On the deck of a small robot car an infrared sensor looks straight ahead for a starting gate. Its barrel has an M18 x 1 thread, lies level 23 mm above the deck on the car's centre line, and is clamped by two plastic nuts 24 mm across. The deck has two M3 holes, 14.4 mm apart across the car. From their line the thread runs from 13 mm behind to 24 mm ahead, and the lens ends 27 mm ahead. The sensor with its nuts weighs 12 g, but a hand may lean on its front end with 20 N. Design the support between deck and barrel, for 2,000 cars a year.

The sensor needs one hole at the right height and a foot, so a bent strip does the job. At 2,000 a year I cut it by laser from 2 mm clear acrylic and bend it hot over a form, which needs no mould.

The upright stands 5 mm ahead of the screws, near the middle of the thread, so both nuts have room. It is 25 mm wide with a round top, which just covers the 24 mm nuts. The 18.3 mm hole passes the thread and leaves 3.35 mm of wall round it.

The hand decides the thickness. It tips the holder forward about the start of the bend, 24 mm behind the lens's front: 20 × 24 = 480 N mm on a section of 25 × 2² / 6 = 16.7 mm³, or 29 MPa in a straight strip. The load opens the bend, and with an inner radius no larger than the thickness its inner face sees 1.3 times as much, 37 MPa. Cast acrylic breaks at about 70. At 1 mm even a straight strip would see 115 MPa and snap.

The bend has a 2 mm inner radius. The foot reaches 6 mm behind the screw line, and its two holes are 3.4 mm.

CAD program (build123d, mm):

```python
"""Sensor holder.

The solid's x runs forward from the upright's rear face, 5 mm ahead of the screw line, and its z up from the deck.
The constants give places in the car: x forward from the wheels' axle, z up from the floor.
"""

from build123d import *

SIDES = (1, -1)  # left, right
M3_CLEAR = 3.4
PLATE_TOP = 12
HOLDER_T, HOLDER_BEND, HOLDER_W, HOLDER_REAR, HOLDER_X, HOLDER_HOLE = 2, 2, 25, 69, 80, 18.3
HOLDER_SCREW = (75, 7.2)
SENSOR_Z = 35


def nearest(corners, point):
    return corners.sort_by_distance((*point, 0))[0]


HOLDER_SCREWS = [(HOLDER_SCREW[0], s * HOLDER_SCREW[1]) for s in SIDES]


def angle_section(leg, height, t, bend):
    """A bent strip: the foot's underside on v = 0 toward -u, the upright's inner face on u = 0."""
    with BuildSketch() as section:
        Polygon((-leg, 0), (t, 0), (t, height), (0, height), (0, t), (-leg, t), align=None)
        fillet(nearest(section.vertices(), (0, t)), bend)
        fillet(nearest(section.vertices(), (t, 0)), bend + t)
    return section.sketch


HOLDER_AXIS = SENSOR_Z - PLATE_TOP

leg = HOLDER_X - HOLDER_REAR
with BuildPart() as holder:
    extrude(Plane.XZ * angle_section(leg, HOLDER_AXIS + HOLDER_W, HOLDER_T, HOLDER_BEND), HOLDER_W, both=True)
    with BuildSketch(Plane.YZ):
        Rectangle(HOLDER_W, HOLDER_AXIS, align=(Align.CENTER, Align.MIN))
        with Locations((0, HOLDER_AXIS)):
            Circle(HOLDER_W / 2)
            Circle(HOLDER_HOLE / 2, mode=Mode.SUBTRACT)
    extrude(amount=leg, both=True, mode=Mode.INTERSECT)
    with Locations(*[(x - HOLDER_X, y) for x, y in HOLDER_SCREWS]):
        Hole(M3_CLEAR / 2)

result = holder.part
```
